The shaft carries a hand mixer's beater head and plugs into a driven plastic spindle. Heights are from the upper face of the head's foot; mm.

- Head: two crossed steel strips, 1.6 thick together, with 2.8 holes, lie under the shaft's end. Their upper ends meet a 5 mm shaft at 52.8 to 54.4 and are welded there.
- Spindle: mouth at 110.4, bore 5.1, top at 154.9. Two opposite slots, 1.7 wide and 7.9 across, run from the mouth and end blind at 118.9.
- Retaining spring: 1 mm wire, legs 4.2 apart, at 152.3.
- Ejector: a 3.2 pin waits at 158.4 on one side of the mixer and 159.9 on the other, and moves 7 down.
- Torque: 1.7 N·m in a jam.
- Food contact, washing up.
- 400,000 a year.

Stainless 304 rod suits food and washing, and nearly every feature can be cold formed from it without cutting.

At the foot a 2.6 mm tail passes through both strips and is riveted over; the shoulder above it clamps them. Two ears, 7.6 mm across and 7 mm long, are pinched out of the rod to fit the spindle's slots. In a jam they press on the plastic with about 32 MPa, and their upper ends stop the shaft going in further. A second, shorter pair sits below the spindle.

The rolled groove is 4.2 mm across with sloped flanks, so the wire holds the shaft but climbs out under a push. The last 3 mm taper to a 3 mm tip, which spreads the spring on the way in and stands 2.5 mm above the spindle for the pin.

Pinching thins the rod to 2.8 mm beside the ears, so those sections should be proved at full torque.

CAD program (CadQuery, mm):

```python
"""Beater shaft.

The solid has its shoulder at z = 0, the brief's datum. The constants in _Z and the z of the ears' middles count from a level 115.4 above it.
"""

import cadquery as cq

SHAFT_D = 5
BEATER_Z = -117
STRIP_T = 0.8
TAIL_D = 2.6
SHOULDER_Z = BEATER_Z + 2 * STRIP_T
EARS, EAR_SPAN, EAR_T = [(0, 7), (-14.5, 4)], 7.6, 1.4  # z and length
GROOVE_Z, GROOVE_D, GROOVE_W, GROOVE_FLANK, TIP_Z, TIP_L, TIP_D = 36.8, 4.2, 0.45, 0.8, 42, 3, 3


def beater_rod(tail):
    """The plain shaft from its shoulder at z = 0, with groove and point, and a tail of that length."""
    r, groove, tip = SHAFT_D / 2, GROOVE_Z - SHOULDER_Z, TIP_Z - SHOULDER_Z
    low, high = groove - GROOVE_W / 2, groove + GROOVE_W / 2
    outline = [(0, -tail), (TAIL_D / 2, -tail), (TAIL_D / 2, 0), (r, 0), (r, low - GROOVE_FLANK), (GROOVE_D / 2, low),
               (GROOVE_D / 2, high), (r, high + GROOVE_FLANK), (r, tip - TIP_L), (TIP_D / 2, tip), (0, tip)]
    return cq.Workplane("XZ").polyline(outline).close().revolve(360, (0, 0), (0, 1))


# the tail is riveted over both loops
rivet = cq.Solid.makeCone(1.6, 2.1, 0.8, cq.Vector(0, 0, -2 * STRIP_T - 0.8))
shaft = beater_rod(2 * STRIP_T).union(cq.Workplane(obj=rivet))

for z, length in EARS:  # each pinch squeezes two ears out of the rod
    pinch = cq.Workplane("XY", origin=(0, 0, z - SHOULDER_Z))
    flats = pinch.pushPoints([(0, -SHAFT_D / 2), (0, SHAFT_D / 2)]).box(SHAFT_D, 2.2, length)
    ears = pinch.box(EAR_T, EAR_SPAN, length).edges("|X").fillet(1)
    shaft = shaft.cut(flats).union(ears)

result = shaft
```
